One of these sits on each end of a motor's 12-tooth stator core and guides the winding; 12,000 a year, potted, at up to 180 °C. From the core's end face and the axis: teeth are 4.2 mm wide, coils of 0.335 mm wire fill 17.3 to 25.3 mm radius and rise 5.4 mm at the inside and 6.8 mm at the outside, liners stand 2.8 mm out of the slots, three 1.6 mm holes lie on a 55 mm circle at 0°, 150° and 210°, the rotor turns inside 14.7 mm radius, a bearing hub of 17 mm radius stops 6 mm short of the end without terminal pins, and the narrower of the two surrounding bores is 58 mm. At one end each tooth needs two 0.8 × 6 mm terminal pins, 27.05 mm out along it and 3.5 mm to each side, which pass through a 1.6 mm board lying at 7.3 mm height, with 1.5 mm locating holes at 27.05 mm radius and the same three angles.

Glass-filled PPS still has about a third of its strength at 180 °C, enough for a part held in resin, and flows into thin walls. One moulding serves both ends, so its 57.4 mm outside follows the narrower bore.

A 1.2 mm plate copies the core's teeth. On each tooth a rounded crown rises 3.6 mm, 0.8 mm above the liners' ends, so the wire bends over plastic and doesn't crush them. A cheek 1 mm thick and 5.6 mm high keeps the turns out of the rotor's space. Outside the coil, a block holds the two terminal pins 2.3 mm deep, and a post on it carries the board at 7.3 mm.

Three pegs enter the core and three the board. Their uneven angles allow one position only. The board's pegs reach 9.9 mm and the pins 9.3 mm, so the board is located before the pins meet their holes. Cheeks, blocks, posts and pegs have 1° of draft, and the mould parts at the face on the core. The crowns' flanks, 2.8 mm high, and the plate's edges would drag in the mould if they stood upright, so they have 1° too, narrowing away from the core; that takes 0.05 mm off each side of a crown. It also widens the plate's bore by 0.02 mm a side, so the cheeks stand 0.03 mm back from the bore and leave no undercut.

CAD program (FreeCAD, mm):

```python
"""End insulator. The rear one carries the terminal pins and the ring board."""

import math
import FreeCAD as App
import Part
from FreeCAD import Vector

LEAD_IN = 0.5  # radius on the tips of the board's pegs
SLOTS = 12
SHEET_BORE = 30.4
TOOTH_W, SLOT_GAP, TIP_END, SLOT_START, TOOTH_END, SLOT_R, APEX_R = 4.2, 2, 16, 17, 25.8, 0.5, 2
HALF_PITCH = 180 / SLOTS
SLOT_END = TOOTH_END / math.cos(math.radians(HALF_PITCH))  # each half of a slot's floor is square to its tooth
PEG_PCD = 55
PEG_D = 1.5
PEG_L = 2
PEG_TURNS = (0, 150, 210)
LINER_OVER = 2.8
CAP_T, CAP_H, CAP_D, CAP_BORE, CAP_DRAFT = 1.2, 7.3, 57.4, 30.8, 1
CROWN_R, CHEEK_H, CHEEK_W, CHEEK_T = 0.8, 5.6, 4.8, 1
CROWN_H = LINER_OVER + CROWN_R
CHEEK_BACK = 0.03  # from the bore, which widens with its draft, so that no cheek overhangs it
BLOCK_T = 2.1
BLOCK_W = 10
POST_W = 4
BOARD_PEG_D = 1.4
BOARD_PEG_L = 2.6
TERMINAL_D = 0.8
TERMINAL_IN = 2.3
TERMINAL_AT = (27.05, 3.5)

ORIGIN, X_AXIS, Z_AXIS = Vector(0, 0, 0), Vector(1, 0, 0), Vector(0, 0, 1)


def polar(radius, degrees):
    return radius * math.cos(math.radians(degrees)), radius * math.sin(math.radians(degrees))


def lean(length, degrees):
    return length * math.tan(math.radians(degrees))


def rounded_wire(corners):
    """A closed wire through (point, radius) corners; a radius of 0 leaves the corner sharp."""
    arcs, ends = [], []
    for i, (point, radius) in enumerate(corners):
        if not radius:
            arcs.append(None)
            ends.append((point, point))
            continue
        back = (corners[i - 1][0] - point).normalize()
        ahead = (corners[(i + 1) % len(corners)][0] - point).normalize()
        half = back.getAngle(ahead) / 2
        start = point + back * (radius / math.tan(half))
        end = point + ahead * (radius / math.tan(half))
        middle = point + (back + ahead).normalize() * (radius / math.sin(half) - radius)
        arcs.append(Part.Arc(start, middle, end).toShape())
        ends.append((start, end))
    edges = []
    for i, arc in enumerate(arcs):
        if arc:
            edges.append(arc)
        edges.append(Part.LineSegment(ends[i][1], ends[(i + 1) % len(ends)][0]).toShape())
    return Part.Wire(edges)


def turned(outline, rounded=(), radius=0):
    """A body of revolution about z from its (radius, z) corners; those listed in rounded get a fillet."""
    corners = [(Vector(r, 0, z), radius if k in rounded else 0) for k, (r, z) in enumerate(outline)]
    return Part.Face(rounded_wire(corners)).revolve(ORIGIN, Z_AXIS, 360)


def core_pin(d, z0, z1, draft, tip=0):
    """A tapered peg, d across at its root z0; tip rounds its end."""
    return turned([(0, z0), (d / 2, z0), (d / 2 - lean(abs(z1 - z0), draft), z1), (0, z1)], (2,), tip)


def drafted_block(at, thick, wide, z0, z1):
    """A block centred on x = at, thick along x and wide along y at z0, that narrows up to z1."""
    draft_in = lean(z1 - z0, CAP_DRAFT)
    block = Part.makeWedge(at - thick / 2, z0, -wide / 2, -wide / 2 + draft_in, at - thick / 2 + draft_in,
                           at + thick / 2, z1, wide / 2, wide / 2 - draft_in, at + thick / 2 - draft_in)
    return block.rotated(ORIGIN, X_AXIS, 90)  # a wedge narrows along y


def slot_half_width(along):
    return lean(along, HALF_PITCH) - TOOTH_W / 2 / math.cos(math.radians(HALF_PITCH))


SLOT_CORNER = TOOTH_END * math.cos(math.radians(HALF_PITCH)) + TOOTH_W / 2 * math.sin(math.radians(HALF_PITCH))  # where flank and floor meet


LIP_SLOPE = math.degrees(math.atan2(slot_half_width(SLOT_START) - SLOT_GAP / 2, SLOT_START - TIP_END))


def slot_outline(wider=0):
    """A slot about the x axis, open to the bore, with its edges moved out by wider; a third number is the corner's radius."""
    def corner(x, y, r, before, after):  # the directions of the two edges that meet there
        dx, dy = polar(wider / math.cos(math.radians(before - after) / 2), (before + after) / 2 + 90)
        return x + dx, y + dy, r
    half = [corner(SHEET_BORE / 2 - 1, SLOT_GAP / 2, 0, 0, 0),
            corner(TIP_END, SLOT_GAP / 2, 0.3, 0, LIP_SLOPE),
            corner(SLOT_START, slot_half_width(SLOT_START), 0.3, LIP_SLOPE, HALF_PITCH),
            corner(SLOT_CORNER, slot_half_width(SLOT_CORNER), SLOT_R, HALF_PITCH, HALF_PITCH - 90)]
    return [(x, -y, r) for x, y, r in half] + [(SLOT_END + wider / math.cos(math.radians(HALF_PITCH)), 0, APEX_R)] + half[::-1]


def toothed(outside, bore, thick):
    """A plate with the core's teeth; all its edges have draft, so that it narrows away from the core."""
    draft_in = lean(thick, CAP_DRAFT)
    sections = [rounded_wire([(Vector(x, y, z), r) for x, y, r in slot_outline(wider)])
                for z, wider in ((0, 0), (thick, draft_in))]
    slot = Part.makeLoft(sections, True, True)
    plate = turned([(bore / 2, 0), (outside / 2, 0), (outside / 2 - draft_in, thick), (bore / 2 + draft_in, thick)])
    slots = [slot.rotated(ORIGIN, Z_AXIS, HALF_PITCH + k * 360 / SLOTS) for k in range(SLOTS)]
    return plate.cut(slots).removeSplitter()


PEGS = [polar(PEG_PCD / 2, turn) for turn in PEG_TURNS]
BOARD_PEGS = [polar(TERMINAL_AT[0], turn) for turn in PEG_TURNS]

plate, (along, across) = toothed(CAP_D, CAP_BORE, CAP_T), TERMINAL_AT

# on each tooth: a crown that carries the wire over the liners' ends, a cheek that keeps it out of the bore, and a terminal block with a post for the board
crown_top = TOOTH_W / 2 - lean(CROWN_H, CAP_DRAFT)  # its flanks run on from the plate's
crown = Part.Face(rounded_wire([
    (Vector(TIP_END, -TOOTH_W / 2, 0), 0),
    (Vector(TIP_END, TOOTH_W / 2, 0), 0),
    (Vector(TIP_END, crown_top, CROWN_H), CROWN_R),
    (Vector(TIP_END, -crown_top, CROWN_H), CROWN_R),
])).extrude(Vector(along - TIP_END, 0, 0))
cheek = drafted_block((CAP_BORE + CHEEK_T) / 2 + CHEEK_BACK, CHEEK_T, CHEEK_W, CAP_T, CHEEK_H)
block = drafted_block(along, BLOCK_T, BLOCK_W, CAP_T, CHEEK_H)
post = drafted_block(along, BLOCK_T - 2 * lean(CHEEK_H - CAP_T, CAP_DRAFT), POST_W, CHEEK_H, CAP_H)
tooth = crown.fuse([cheek, block, post]).removeSplitter()
tooth = tooth.cut([Part.makeCylinder(TERMINAL_D / 2, TERMINAL_IN, Vector(along, side * across, CHEEK_H - TERMINAL_IN))
                   for side in (-1, 1)])

cap = plate.fuse([tooth.rotated(ORIGIN, Z_AXIS, k * 360 / SLOTS) for k in range(SLOTS)]).removeSplitter()

peg = core_pin(PEG_D, 0, -PEG_L, CAP_DRAFT)
board_peg = core_pin(BOARD_PEG_D, CAP_H, CAP_H + BOARD_PEG_L, CAP_DRAFT, LEAD_IN)  # these enter the board before the pins do
cap = cap.fuse([peg.translated(Vector(x, y, 0)) for x, y in PEGS]
               + [board_peg.translated(Vector(x, y, 0)) for x, y in BOARD_PEGS]).removeSplitter()

result = cap
Part.show(result)
```
